This cover closes the 400 V terminals on a pump motor. It is splashed from any side in open sheds at up to 40 °C, on a warm frame whose temperature is still unmeasured. A 12 mm test finger must reach nothing live, and opening must take a tool.

Measure from the centre of the frame's flat deck: y toward the fan, x to its right, z up.

- Deck: 140 mm wide, between fins 164.6 mm apart. The motor's barrel, radius 85 mm, rises through it from an axis at z -66.
- M5 threads: x ±62.5, y ±75.5.
- Gasket: 137.6 × 163.6 × 2 mm, follows deck and barrel, works at 1.5 mm. Its corners have 9.3 mm notches, bordered by 4.5 mm of rubber.
- Live studs reach z 61; wires reach x ±52.
- M25 gland: +x side, y 35, z 27.5. Its thread reaches 9 mm inward and takes a 6 mm nut.
- Rating plate on top: 63 × 72 mm, two 2.2 × 6.5 mm screws 64 mm apart.

We need 5,000 a year.

Water and live studs call for a closed box on the gasket. I mould it in flame-retardant PC-ABS: 5,000 a year pay for the tool, and unlike a metal cover it needs no earth wire. It softens near 100 °C, so the frame's temperature must be checked.

The end walls are arched to follow the barrel. Corner feet 1.5 mm high stand on the deck, so the screws can't squeeze the gasket below that.

The screws pass down corner wells, whose inner walls stand on the rubber round the notches. Water that gets past a screw head therefore stays out of the terminal room.

Outer walls are 2.5 mm. With the 6 mm nut they take up 8.5 mm of the gland's 9 mm thread. The ceiling clears the studs by 8.5 mm.

The top is crowned, with a flat recess for the plate. Its screws end in blind bosses, so they open no path to the live parts. The sides lean 1° to leave the mould, and a slide forms the gland's hole.

CAD program (CadQuery, mm):

```python
"""Terminal cover. z = 0 is its rim on the squeezed gasket, 1.5 above the frame's deck; x and y are as in the brief."""

import cadquery as cq

FRAME_R = 85
COVER_W = 138
COVER_L = 164
COVER_H = 74.5
COVER_CROWN = 225
COVER_WALL = 2.5
COVER_DRAFT = 1
DECK_Y = 66
GASKET_GAP = 1.5
COVER_FOOT = 9
COVER_SCREWS = (125, 151)
COVER_SEAT = 61
GLAND_HOLE = 25.4
GLAND_Y = 35
GLAND_Z = 26
PLATE_W = 63
PLATE_L = 72
PLATE_Y = 6
PLATE_Z = 70.5
PLATE_SCREWS = 64


def block(width, length, radius, z, height, taper=0):
    """A drafted block with rounded corners, standing on z."""
    profile = cq.Sketch().rect(width, length).vertices().fillet(radius)
    return cq.Workplane("XY", origin=(0, 0, z)).placeSketch(profile).extrude(height, taper=taper)


def at_corners(part):
    """The part repeated at the four corners of the cover."""
    shape = part.val()
    return (
        cq.Workplane("XY")
        .rarray(COVER_W, COVER_L, 2, 2)
        .eachpoint(lambda loc: shape.moved(loc))
    )


def crown(rise):
    return (
        cq.Workplane("XZ")
        .center(0, COVER_H - COVER_CROWN)
        .circle(COVER_CROWN + rise)
        .extrude(COVER_L, both=True)
    )


def cover_body(inset):
    body = (
        block(COVER_W - 2 * inset, COVER_L - 2 * inset, 5 - inset, 0, COVER_H + 1, COVER_DRAFT)
        .intersect(crown(-inset))
        .faces(">Z")
        .edges()
        .fillet(3.5 - inset)
    )
    # seats of the corner screws
    seat = block(23 + 2 * inset, 23 + 2 * inset, 5.5 + inset, COVER_SEAT - 1.4 * inset, 20, -2)
    # recess of the rating plate
    recess = block(
        PLATE_W + 1 + 2 * inset, PLATE_L + 1 + 2 * inset, 2 + inset, PLATE_Z - inset, 10, -3
    ).translate((0, PLATE_Y, 0))
    return body.cut(at_corners(seat)).cut(recess)


def cover_room():
    """A wall down to the gasket shuts each screw out of the sealed room"""
    wall = block(26, 26, 7, 0, COVER_SEAT - 2, -0.5).cut(
        block(22.5, 22.5, 5.25, 0, COVER_SEAT - 2, 0.5)
    )
    return cover_body(COVER_WALL).cut(at_corners(wall))


PLATE_HOLES = [(0, PLATE_Y + side * PLATE_SCREWS / 2, PLATE_Z) for side in (1, -1)]

# two fine ridges along the crown
ridges = (
    cq.Workplane("XY", origin=(0, 0, COVER_SEAT))
    .rarray(102, 1, 2, 1)
    .rect(1.2, 130)
    .extrude(20)
    .intersect(crown(0.5))
)

barrel = (
    cq.Workplane("XZ")
    .center(0, -DECK_Y - GASKET_GAP)
    .circle(FRAME_R + GASKET_GAP)
    .extrude(200, both=True)
)

# the corners stand on the frame when the gasket is squeezed by a quarter
feet = (
    block(COVER_W, COVER_L, 5, -GASKET_GAP, GASKET_GAP)
    .cut(
        block(
            COVER_W - 2 * COVER_WALL,
            COVER_L - 2 * COVER_WALL,
            5 - COVER_WALL,
            -GASKET_GAP,
            GASKET_GAP,
        )
    )
    .cut(cq.Workplane("XY").box(COVER_W - 2 * COVER_FOOT, COVER_L + 2, 4 * GASKET_GAP))
    .cut(cq.Workplane("XY").box(COVER_W + 2, COVER_L - 2 * COVER_FOOT, 4 * GASKET_GAP))
)

screw_holes = (
    cq.Workplane("XY", origin=(0, 0, COVER_SEAT))
    .rarray(*COVER_SCREWS, 2, 2)
    .circle(2.65)
    .extrude(-4)
)
gland_hole = (
    cq.Workplane("YZ", origin=(COVER_W / 2, 0, 0))
    .center(GLAND_Y, GLAND_Z)
    .circle(GLAND_HOLE / 2)
    .extrude(-5)
)

boss = cq.Solid.makeCone(2.5, 2.7, 8.5, cq.Vector(0, 0, -8.5))
plate_bosses = cq.Workplane("XY").pushPoints(PLATE_HOLES).eachpoint(lambda loc: boss.moved(loc))
plate_holes = cq.Workplane("XY").pushPoints(PLATE_HOLES).circle(0.85).extrude(-6.6)

result = (
    ridges.union(cover_body(0))
    .cut(cover_room())
    .cut(barrel)
    .union(feet)
    .cut(screw_holes)
    .cut(gland_hole)
    .union(plate_bosses)
    .cut(plate_holes)
)
```
